Behind a window in a circuit breaker's front, this part shows by colour whether the contacts are closed, and it must shut the window in every position. Measured from the contact carrier's axle, forward square to the front wall and up along it, the window runs from 1.7 mm below to 2.1 mm above and 5 mm to the base side of the middle plane, the wall's inner face lies 17.25 mm forward, guide ribs end 16.1 and 6 mm forward, and the side walls stand 7.15 mm from that plane; the carrier's 2 mm peg, 8 mm forward and 5.4 to 6.9 mm to the base side, moves the part down 3.3 mm as the contacts close and swings back to 7.3 mm forward. After a trip a held-up handle's crank reaches down to 4.3 mm, 0.9 mm or more to the cover side; 1,000,000 are needed a year.

Only friction loads this part, so its shape follows from what it must cover and avoid. It is a thin plate with a fork, moulded in green PBT-GF30, which keeps its size in a narrow track. Its upper part is printed red, from 2.3 mm above the axle at OFF. Red on the whole upper half would fill 2.1 mm of the 3.8 mm window at OFF.

The plate is 0.9 mm thick in a track of 1.15 mm, and 14.1 mm wide, so the side walls guide it with 0.1 mm each side. Its upper edge lies 5.75 mm above the axle. After the 3.3 mm slide it is at 2.4 mm, still 0.3 mm above the window.

The held-up crank would strike that edge, so the cover side is cut back to 4 mm, which clears it by 0.3 mm.

The fork ends 6.1 mm forward, so it still embraces the peg at its rearmost.

The travel is 0.5 mm less than the window's height, so a narrow edge of the plate shows in both states. That edge stays green: OFF shows no red, and ON shows 3.1 mm of red above 0.7 mm of green.

CAD program (CadQuery, mm):

```python
"""Flag, lying at OFF. Origin on the carrier's axle in the middle plane; X up along the front wall, Y forward, Z toward the cover.
It shuts the window in every position, and shows its upper part, printed red from X = 2.3, at ON."""

import cadquery as cq

PITCH = 17.5
WALL = 1.6
DRAFT = 0.6
PLAY = 0.1
SIDE = PITCH / 2
FLOOR = SIDE - WALL
HUB_Z = 5.4
ARM_Z = 0.9
PEG_D = 2
FLAG_HALF = 5.75
FLAG_Y = 16.2
FLAG_T = 0.9
FLAG_NOTCH = 4
FORK_Y = 6.1
FORK_W = 3.5

edge = FLOOR - PLAY
flag = (
    cq.Workplane("XZ", origin=(0, FLAG_Y, 0))
    .moveTo(-FLAG_HALF, -edge)
    .lineTo(FLAG_HALF, -edge)
    .lineTo(FLAG_HALF, ARM_Z - 0.4)  # way for the crank
    .lineTo(FLAG_NOTCH, ARM_Z - 0.4)
    .lineTo(FLAG_NOTCH, edge)
    .lineTo(-FLAG_HALF, edge)
    .close()
    .extrude(-FLAG_T)
)

fork_x = (PEG_D + FORK_W) / 2
fork_top = -HUB_Z - 0.3
fork = (  # fork for the carrier's peg
    cq.Workplane("XZ", origin=(0, FLAG_Y, 0))
    .pushPoints([(s * fork_x, (fork_top - edge) / 2) for s in (1, -1)])
    .rect(FORK_W, fork_top + edge)
    .extrude(FLAG_Y - FORK_Y, taper=DRAFT)
)

result = flag.union(fork)
```
